Four of these bars run front to back under the table of a foam-milling machine, 400 and 1,100 mm either side of its centre; the table carries up to 50 kN over 2.3 x 4.0 m, so the busiest bar takes 4.1 N/mm. Measured from its front end, each bar lies on, and is welded to, six cross ties 152 mm wide, centred at 440 mm and every 940 mm after that, and its top takes M8 screws for 16 table planks (415 mm, then every 250 mm), M8 screws for a headstock (4,435 and 4,735 mm) and M6 screws for a floor plate (40 and 250 mm). The top may be at most 60 mm above the ties, any bar should fit any of the four places, and we need 80 a year.

The low table decides the section: a 101.6 x 50.8 mm S235 tube laid flat. Over 940 mm the load gives 0.45 kN m, which is 16 MPa on a section modulus of 28 cm³ at a screw hole, and a sag of 0.26 mm if each span is taken as simply supported.

The 9.53 mm wall is there for the threads. It gives an M8 screw more than seven turns, so the planks screw straight into the tube without nuts that nobody could reach.

At 5,220 mm the bar ends just behind the last tie. Sawing and one drill jig make it. All bars get the headstock holes, though only two use them, so there is one part to make and no wrong place to fit it.

The part in build123d (millimetres):

```python
"""Stringer."""

from build123d import *

UP = (0, 0, 1)


def row(count, pitch, middle=0):
    """Evenly spaced stations about a middle."""
    return [middle + (k - (count - 1) / 2) * pitch for k in range(count)]


MEDIUM = 9.53
X_TRAVEL = 4000
STRINGER, STRINGER_L, STRINGER_Y, TABLE_FRONT = (101.6, 50.8), 5220, 110, 400
STEP_SCREWS = (STRINGER_Y + 40, TABLE_FRONT - 40)
PLANK_W = 250
PLANKS = [TABLE_FRONT + PLANK_W * (k + 0.5) for k in range(X_TRAVEL // PLANK_W)]
A_Y = 4545
HEADSTOCK_BASE_Y = A_Y + 150
HEADSTOCK_SCREWS = row(2, 300)


def facing(point, out):
    """A place at a point, with its z along `out`."""
    return Plane(origin=point, z_dir=out).location


def holes(diameter, points, out, depth):
    """Holes from points on a face whose normal is `out`."""
    with Locations(*[facing(p, out) for p in points]):
        Cylinder(diameter / 2, depth, align=(Align.CENTER, Align.CENTER, Align.MAX), mode=Mode.SUBTRACT)


def box_section(size, wall, plane):
    """A hollow section with corners of twice its wall."""
    with BuildSketch(plane) as sketch:
        RectangleRounded(*size, 2 * wall)
        RectangleRounded(size[0] - 2 * wall, size[1] - 2 * wall, wall, mode=Mode.SUBTRACT)
    return sketch.sketch


with BuildPart() as stringer:
    extrude(box_section(STRINGER, MEDIUM, Plane.XZ), -STRINGER_L)
    for size, stations in ((8, PLANKS), (8, [HEADSTOCK_BASE_Y + y for y in HEADSTOCK_SCREWS]), (6, STEP_SCREWS)):
        holes(size, [(0, y - STRINGER_Y, STRINGER[1] / 2) for y in stations], UP, MEDIUM)

result = stringer.part
```
